We need the cover that wraps the nose of a floor cleaning robot, 2,000 a year. Datum: the robot's centre on the floor, x forward, z up.

- Outer line: half-width 181 mm at x 110.5, corners R121 about (90, ±61.7), end arc R891 to x 213.5.
- Doors end at x 110. The skirt below ends at z 102, and the lid starts at z 322.5.
- Two dark windows, 2.5 mm thick, lie flush from x 120 round the nose, at z 110–166 and 222–322. They are bonded.
- A 19 mm range sensor looks forward at y 0, z 197.
- A steel bulkhead, front face at x 112, has 4 mm holes at y ±165, z 236 and 300, reached from behind.
- A deck edge runs 5.5 mm inside the outer line at z 141–143.

A bumper below takes collisions; this cover sees knocks and wet cloths. No screws may show.

The shape is curved, visible and only lightly loaded, so I mould it in PC-ABS with a 3 mm wall. The sides already close in by 10° at the rear edge, so the shell draws straight forward.

Each window sits in a 2.5 mm recess on a 1.8 mm ledge. The openings are at least 4.4 mm smaller all round, which leaves a land for the glue. Ledge and recess reach 4.3 mm inward, 1.2 mm short of the deck.

Four 7.6 mm bosses run from the bulkhead to x 125 and take 3.5 mm thread-forming screws from behind. They stand on 2.4 mm webs behind the upper window, so the mould reaches them through that opening and needs no slides.

A bezel, 33 mm across at its foot and 2 mm proud, surrounds the sensor. Its hole is cored from behind and then drilled to 19 mm. The top and bottom edges taper by 0.6 mm for draft.

The part in build123d (millimetres):

```python
"""Front shell."""

import math
from functools import cache
from build123d import *

LENGTH, WIDTH, HEIGHT = 445, 400, 385
SIDE_R, END_R, CORNER_R = 620, 900, 130  # the three arcs of the outline
BODY = -9  # the body stands this far inside the skirt's outline
WALL, SEAM = 3, 0.5
BODY_Z = 102
LID_Z = 322
BAND_X, BAND_R, BAND_T = 120, 8, 2.5
UPPER_BAND, LOWER_BAND = (222, LID_Z), (110, 166)
PORT_D, PORT_Z, BEZEL = 19, 197, (33, 23, 2)  # the port's raised bezel: foot, top and height
SHEET = 1.5
FRONT_X = 110.5
PILOT = {2.9: 2.3, 3.5: 2.8, 4.2: 3.3}  # holes for thread-forming screws


def rad(degrees):
    return math.radians(degrees)


def polar(centre, r, degrees):
    return centre[0] + r * math.cos(rad(degrees)), centre[1] + r * math.sin(rad(degrees))


def grid(us, vs):
    return [(u, v) for u in us for v in vs]


def both(value, about=0):
    return about - value, about + value


def across(axis, at):
    return {"x": Plane.YZ.offset(at), "y": Plane.XZ.offset(-at), "z": Plane.XY.offset(at)}[axis]


def outline(*corners):
    """A sketch through corners (u, v) or (u, v, radius)."""
    if sum(a[0] * b[1] - b[0] * a[1] for a, b in zip(corners, corners[1:] + corners[:1])) < 0:
        corners = corners[::-1]
    with BuildSketch() as sketch:
        Polygon(*[c[:2] for c in corners], align=None)
        for radius in {c[2] for c in corners if c[2:] and c[2]}:
            fillet([sketch.vertices().sort_by_distance((*c[:2], 0))[0] for c in corners if c[2:] == (radius,)], radius)
    return sketch.sketch


def rects(points, w, h, r=0):
    with BuildSketch() as sketch:
        with Locations(*points):
            RectangleRounded(w, h, r) if r else Rectangle(w, h)
    return sketch.sketch


def circles(points, d):
    with BuildSketch() as sketch:
        with Locations(*points):
            Circle(d / 2)
    return sketch.sketch


def prism(sketch, axis, start, end, draft=0):
    """The sketch drawn along an axis; with draft it narrows toward the end."""
    plane, rise = across(axis, start), (0, 0, abs(end - start))
    solids = [Solid.extrude_taper(f, rise, draft) if draft else Solid.extrude(f, rise) for f in sketch.faces()]
    if (end > start) == (axis == "y"):
        solids = [s.mirror(Plane.XY) for s in solids]
    return Part([s.moved(plane.location) for s in solids])


def pocket(sketch, axis, start, end, draft=0):
    add(prism(sketch, axis, start, end, draft), mode=Mode.SUBTRACT)


def trim(sketch, axis):
    add(prism(sketch, axis, -LENGTH, LENGTH), mode=Mode.INTERSECT)


def holes(points, d, axis, start, end, draft=0):
    pocket(circles(points, d), axis, start, end, draft)


def pilots(points, screw, axis, mouth, bottom):
    """Cored holes for thread-forming screws."""
    holes(points, PILOT[screw] + 0.1, axis, mouth, bottom, 0.5)


def blend(axis, *sections):
    """A ruled loft through (place on the axis, sketch)."""
    return Part([Solid.make_loft([across(axis, at) * sketch.face().outer_wire() for at, sketch in sections], ruled=True)])


SIDE_CENTRE, END_CENTRE = (0, WIDTH / 2 - SIDE_R), (LENGTH / 2 - END_R, 0)
SPAN = math.dist(SIDE_CENTRE, END_CENTRE)
SIDE_ANGLE = math.degrees(math.atan2(-SIDE_CENTRE[1], END_CENTRE[0]) - math.acos((SPAN**2 + (SIDE_R - CORNER_R) ** 2 - (END_R - CORNER_R) ** 2) / (2 * SPAN * (SIDE_R - CORNER_R))))
CORNER = polar(SIDE_CENTRE, SIDE_R - CORNER_R, SIDE_ANGLE)
END_ANGLE = math.degrees(math.asin(CORNER[1] / (END_R - CORNER_R)))


@cache
def plan(off):
    """The outline, offset outward by off."""
    a, m, b = (polar(CORNER, CORNER_R + off, angle) for angle in (END_ANGLE, 45, SIDE_ANGLE))
    with BuildSketch() as sketch:
        with BuildLine():
            for s in (1, -1):
                ThreePointArc((s * a[0], -s * a[1]), (s * (LENGTH / 2 + off), 0), (s * a[0], s * a[1]))
                ThreePointArc(*[(s * x, s * y) for x, y in (a, m, b)])
                ThreePointArc((s * b[0], s * b[1]), (0, s * (WIDTH / 2 + off)), (-s * b[0], s * b[1]))
                ThreePointArc(*[(-s * x, s * y) for x, y in (b, m, a)])
        make_face()
    return sketch.sketch


def body_form(inset, z0=0, z1=HEIGHT):
    return prism(plan(BODY - inset), "z", z0, z1)


FRONT_SHELL_SCREWS = grid(both(165), (236, 300))


def band_zone(heights, margin=0, draft=0):
    """With draft it widens over the corners, where the wall runs nearly along the mould's pull."""
    x, z0, z1, r = BAND_X - margin, heights[0] - margin, heights[1] + margin, max(BAND_R + margin, 2)
    knees = [(LENGTH, z0), (LENGTH, z1)] if not draft else [(x + 60, z0 - draft), (LENGTH, z0 - draft), (LENGTH, z1 + draft), (x + 60, z1 + draft)]
    return prism(outline((x, z0, r), *knees, (x, z1, r)), "y", -WIDTH, WIDTH)


def band_openings():
    return [band_zone(LOWER_BAND, -5, 0.6), band_zone((UPPER_BAND[0], LID_Z - 3), -5, 0.6)]


def shell_lugs():
    """Bosses on webs, behind the upper window, through which the mould reaches them."""
    return circles(FRONT_SHELL_SCREWS, 7.6) + rects([(y + math.copysign(8, y), z) for y, z in FRONT_SHELL_SCREWS], 16, 2.4)


@cache
def make_front_shell(drilled=True):
    with BuildPart() as shell:
        add(body_form(0, BODY_Z + SEAM, LID_Z))
        add(body_form(WALL), mode=Mode.SUBTRACT)
        for heights in (LOWER_BAND, UPPER_BAND):  # ledges that the bands are bonded to
            add((body_form(BAND_T, BODY_Z + SEAM, LID_Z) - body_form(BAND_T + 1.8)) & band_zone(heights, 4))
            add(band_zone(heights, 0.1, 0.6) - body_form(BAND_T), mode=Mode.SUBTRACT)
        add(band_openings(), mode=Mode.SUBTRACT)
        low, knee = BODY_Z + SEAM, FRONT_X + 60
        trim(outline((FRONT_X, low), (knee, low + 0.6), (LENGTH, low + 0.6), (LENGTH, LID_Z - 0.6), (knee, LID_Z - 0.6), (FRONT_X, LID_Z)), "y")  # draft
        add(prism(shell_lugs(), "x", BAND_X + 5, FRONT_X + SHEET, 0.6) & body_form(BAND_T + 0.4))
        pilots(FRONT_SHELL_SCREWS, 3.5, "x", FRONT_X + SHEET, BAND_X + 5)
        foot, top, high = BEZEL
        nose = LENGTH / 2 + BODY
        add(blend("x", (nose - 0.4, circles([(0, PORT_Z + 1.5)], foot)), (nose + high, circles([(0, PORT_Z)], top))))
        holes([(0, PORT_Z)], PORT_D - 0.4, "x", nose - WALL - 0.5, nose + high - WALL, 3)  # cored from behind
        if drilled:
            holes([(0, PORT_Z)], PORT_D, "x", 200, LENGTH)
    return shell.part


result = make_front_shell()
```
